Two power leads leave a battery case through this panel, and it has to take a 150 N yank outward on either one. Datum: middle of the case's rear skin, x to the right seen from the front. The leads pass at x -31, 10.2 above and below the middle, in snap-in bushings that want a 12 mm hole with flats 10.8 apart, a 2.2 wall, and 15 mm for their heads. The panel fills an opening 409 wide at mid-height and 70 high, corners 4.5, ends leaning 3 degrees. The skin leans back 3 degrees both ways and turns round 28 mm corners. A groove 2.5 wide lies behind the upper and lower edges, 4.3 under the skin, 3 deep at its outer side and 4.5 at its inner. Between the corners, keep within 13.7 of the datum inward; round them, clear the 13.5 mm screw sleeves at x ±200, 20 inward. Warm air and battery gas leave here, but no finger enters. The rating label needs a flat 140 x 60. V-0; 10,000 a year.

The yank sets the structure. Upright ribs stand at 20.6 mm, spaced so that the leads pass midway between two of them and each takes 75 N. At 10.2 mm off the middle of a 70 mm span that is 1,200 N·mm on about 55 mm³, or 22 MPa. I allow 24 in ABS, so this one gets a pull test.

It is an ABS V0 moulding, 2.4 mm thick and thinned to 2.2 round the bushings. A 2 mm tongue, chamfered at its upper and lower tips to clear the groove's slope, reaches 3.5 behind the case wall and carries the load into the groove.

The vents are 315 slots of 2.9 x 6.4 mm, too narrow for a finger. They widen inward by 2 degrees a side so that the steel pulls out. Their pitch is a quarter of the ribs', so the ribs there stand behind bars and block no slot. The label's flat is 146 x 67, stands 0.6 proud of the face's middle and is cored from behind.

The model, in CadQuery:

```python
"""Rear panel. The origin is the middle of the case, 135 in front of the brief's datum; y points to the rear and z up."""

from functools import cache
from math import atan2, cos, degrees, radians, sin, tan
import cadquery as cq

SIDES = (-1, 1)
WIDTH, DEPTH, HALF, CORNER_R = 440, 270, 44, 28
DRAFT, RIB_DRAFT = 3, 0.6
LEAN = tan(radians(DRAFT))
WALL = 3
WINDOW_X, WINDOW_Z, WINDOW_R = 204.5, 35, 4.5  # half sizes of the openings for the panels
LEAD_IN = (0.8, 1.2)
REAR_T, PANEL_DRAFT = 2.4, 1
PANEL_PLAY, END_PLAY = 0.1, 0.4  # all round, and more at each end
PANEL_Y = DEPTH / 2 - 17  # a plane just behind the wrapped ends
TONGUE_AT, TONGUE_T, TONGUE_LAP, RETURN_T = 4.5, 2, 3.5, 2
VENT, VENT_PITCH, VENT_ROWS, VENT_DRAFT = (2.9, 6.4), (5.15, 8.7), 7, 2
VENT_FIELDS = ((90.1, 43), (-194.5, 2))  # middle, columns
LAND_X, LAND, LAND_PROUD = -113.5, (146, 67), 0.6  # flat for the rating label
BUSH_X, BUSH_Z = -31, 10.2
BRACES = 19
REAR_BRACE_T = 1.7
BRACE_H = 14
BRACE_PITCH = 4 * VENT_PITCH[0]
BUSH_HOLE = 12
BUSH_FLATS = 10.8
BUSH_HEAD = 15
BUSH_WALL = 2.2


def form(inset, height, taper=DRAFT, z=0):
    """A drafted slab with the case's outline, `inset` under its skin."""
    outline = (
        cq.Sketch()
        .rect(WIDTH - 2 * inset, DEPTH - 2 * inset)
        .vertices()
        .fillet(CORNER_R - inset)
    )
    return cq.Workplane("XY", origin=(0, 0, z)).placeSketch(outline).extrude(height, taper=taper)


@cache
def both_halves(inset, height=HALF, bevel=None):
    if bevel:
        wide, high = bevel  # along the top and down the leaning side
        drop = high * cos(radians(DRAFT))
        run = wide + high * sin(radians(DRAFT))
        z = height - drop
        body = form(inset, z).union(form(inset + z * LEAN, drop, degrees(atan2(run, drop)), z))
    else:
        body = form(inset, height)
    return body.mirror("XY", union=True)


def window_outline(x, z, r, y):
    """A panel's outline at y; its ends lean with the case."""
    points = [(x, 0), (x - z * LEAN, z), (z * LEAN - x, z), (-x, 0), (z * LEAN - x, -z), (x - z * LEAN, -z)]
    wire = cq.Wire.makePolygon([cq.Vector(px, y, pz) for px, pz in points], close=True)
    return wire.fillet2D(r, [v for v in wire.Vertices() if abs(v.Z) > 1])


def window(grow=0, taper=0, shorter=0):
    """A panel's outline, drawn out through the rear wall."""
    x, z, r = WINDOW_X + grow - shorter, WINDOW_Z + grow, WINDOW_R + grow
    length = DEPTH / 2 + WALL - PANEL_Y
    outline = window_outline(x, z, r, PANEL_Y)
    if taper:
        d = length * tan(radians(taper))
        end = window_outline(x - d / cos(radians(DRAFT)), z - d, r - d, PANEL_Y + length)
        solid = cq.Solid.makeLoft([outline, end])
    else:
        solid = cq.Solid.extrudeLinear(outline, [], cq.Vector(0, length, 0))
    return cq.Workplane(obj=solid)


@cache
def panel_outside():
    """The panel's face as a solid, with a flat land."""
    land = (
        cq.Workplane("XZ", origin=(LAND_X, PANEL_Y, 0))
        .rect(*LAND)
        .extrude(PANEL_Y - DEPTH / 2 - LAND_PROUD)
        .edges("|Y")
        .fillet(1)
    )
    return window(-PANEL_PLAY, PANEL_DRAFT, END_PLAY).intersect(both_halves(0)).union(land)


def tongue_face():
    """All behind the outer face of the tongue, whose upper and lower tips have a lead-in."""
    wide, high = LEAD_IN
    return both_halves(TONGUE_AT, WINDOW_Z + TONGUE_LAP + high, (2 * wide, 2 * high))


def panel():
    inside = window(-RETURN_T, PANEL_DRAFT, END_PLAY).intersect(both_halves(REAR_T))
    return (
        window(TONGUE_LAP)  # tongue all round, behind the shells' walls
        .intersect(tongue_face())
        .union(panel_outside())
        .cut(both_halves(TONGUE_AT + TONGUE_T))
        .cut(inside)
    )


def braces(thick, within):
    """Upright ribs take a hand's push and a pull on the leads. At the rear they stand behind the vents' bars."""
    high = 2 * (WINDOW_Z - RETURN_T)
    narrower = 2 * BRACE_H * tan(radians(RIB_DRAFT))
    rib = (
        cq.Workplane("XZ", origin=(0, DEPTH / 2 + LAND_PROUD, 0))
        .rect(thick, high)
        .workplane(offset=BRACE_H)
        .rect(thick - narrower, high - narrower)
        .loft()
        .val()
    )
    ribs = [rib.moved(cq.Location(((k - BRACES // 2) * BRACE_PITCH, 0, 0))) for k in range(BRACES)]
    return cq.Workplane(obj=cq.Compound.makeCompound(ribs)).intersect(within)


def vent():
    """It widens inward from the panel's face, y = 0."""
    wider = 2 * 2 * REAR_T * tan(radians(VENT_DRAFT))
    return (
        cq.Workplane("XZ")
        .rect(*VENT)
        .workplane(offset=2 * REAR_T)
        .rect(VENT[0] + wider, VENT[1] + wider)
        .loft()
        .val()
    )


# the land is cored from behind
core = (
    cq.Workplane("XZ", origin=(LAND_X, PANEL_Y, 0))
    .rect(LAND[0] - 2 * REAR_T, LAND[1] - 2 * REAR_T)
    .extrude(PANEL_Y - DEPTH / 2 - LAND_PROUD + REAR_T)
)
body = panel().cut(core)

# thinned for the bushings' barbs
thinned = (
    cq.Workplane("XY", origin=(BUSH_X, DEPTH / 2, 0))
    .box(BRACE_PITCH, 4 * REAR_T, 2 * BUSH_Z + BUSH_HEAD)
    .intersect(both_halves(BUSH_WALL))
)
body = body.cut(thinned)
body = body.union(braces(REAR_BRACE_T, panel_outside()))

rows = [(k - VENT_ROWS // 2) * VENT_PITCH[1] for k in range(VENT_ROWS)]
pin = vent()
pins = [
    pin.moved(cq.Location((x + (k - (columns - 1) / 2) * VENT_PITCH[0], DEPTH / 2 - abs(z) * LEAN + 0.3, z)))
    for x, columns in VENT_FIELDS
    for z in rows
    for k in range(columns)
]
body = body.cut(cq.Workplane(obj=cq.Compound.makeCompound(pins)))

bushings = cq.Workplane("XZ", origin=(0, PANEL_Y, 0)).pushPoints([(BUSH_X, s * BUSH_Z) for s in SIDES])
through = PANEL_Y - DEPTH / 2 - WALL
flats = bushings.rect(2 * BUSH_HOLE, BUSH_FLATS).extrude(through, combine=False)
holes = (
    cq.Workplane("XZ", origin=(0, PANEL_Y, 0))
    .pushPoints([(BUSH_X, s * BUSH_Z) for s in SIDES])
    .circle(BUSH_HOLE / 2)
    .extrude(through)
    .intersect(flats)
)
body = body.cut(holes)

result = body
```
